The open back of a robot's steel hull needs a stiff edge for a removable 2 mm panel and its foam seal, which pushes back with 1.5 N per mm of edge and must keep out hose spray. Measured from the hull's centre line and the floor's upper face, the edge meets side walls at ±217 mm, the floor, and a deck frame 314 mm up; the panel has 5.5 mm holes at ±61 and ±183 mm, 14 and 309 mm up, and at ±204 mm, 19, 113, 207 and 301 mm up. A battery 344 mm wide over its feet must slide out between heights of 30 and 247 mm, and 30 hulls are built a year.

The edge has to join a steel hull and hold screws whose backs nobody can reach once the hull is closed. I cut it as one ring from 5 mm S235, which welds to the walls, floor and deck frame and is powder coated with them.

The 16 holes are tapped M5. Five millimetres give about six threads, enough for the seal: 1,496 mm of edge × 1.5 N is 2.2 kN, or 140 N a screw. The holes run through into the hull, so each screw is set in medium thread lock, which also keeps spray from creeping in along its thread.

The border is 28 mm wide, which leaves an opening of 378 × 258 mm with 12 mm corner radii. The battery passes with 17 mm to spare on each side, and the lower edge stays 2 mm below its path.

The part in FreeCAD (millimetres):

```python
"""Rear frame.

x runs across from the hull's centre line; y is the height above the ground, with the floor's upper face at y = 148.
The seal lies on the face at z = 0, and z runs into the hull.
"""

import FreeCAD as App
import Part
from FreeCAD import Vector


def row_of(middle, step, count):
    return [middle + (k - (count - 1) / 2) * step for k in range(count)]


def grid_of(xs, ys):
    return [(x, y) for x in xs for y in ys]


HULL_W = 440
FLOOR_Z, DECK_Z = 145, 475
WALL = 3
FRAME_T = 5
DECK_FRAME_T = 8
GASKET_GAP = 1.6
INSIDE = HULL_W / 2 - WALL
TUB_TOP = DECK_Z - WALL - GASKET_GAP
BORDER = 28  # width of the ring on all four sides
FRAME_TOP = TUB_TOP - DECK_FRAME_T
REAR_SILL = FLOOR_Z + WALL
SCREW_X = 204  # the rows of screws along the hull's edges
PANEL_TOP_ROW = [(x, 457) for x in row_of(0, 122, 4)]
REAR_SCREWS = PANEL_TOP_ROW + grid_of((-SCREW_X, SCREW_X), row_of(308, 94, 4)) + [(x, 162) for x, z in PANEL_TOP_ROW]


def holes(points, d):
    """Round holes through the thickness of the frame."""
    return [Part.makeCylinder(d / 2, thickness, Vector(x, y, 0)) for x, y in points]


low = REAR_SILL
high = FRAME_TOP
thickness = FRAME_T
hole_sets = {5: REAR_SCREWS}
half = INSIDE
rise = 0

border = Part.makeBox(2 * half, high + rise - low, thickness, Vector(-half, low, 0))

window = Part.makeBox(
    2 * (INSIDE - BORDER), high - low - 2 * BORDER, thickness, Vector(BORDER - INSIDE, low + BORDER, 0)
)
corners = [e for e in window.Edges if abs(e.CenterOfMass.z - thickness / 2) < 1e-6]
border = border.cut(window.makeFillet(12, corners))

for d, points in hole_sets.items():
    border = border.cut(holes(points, d))

result = border
Part.show(result)
```
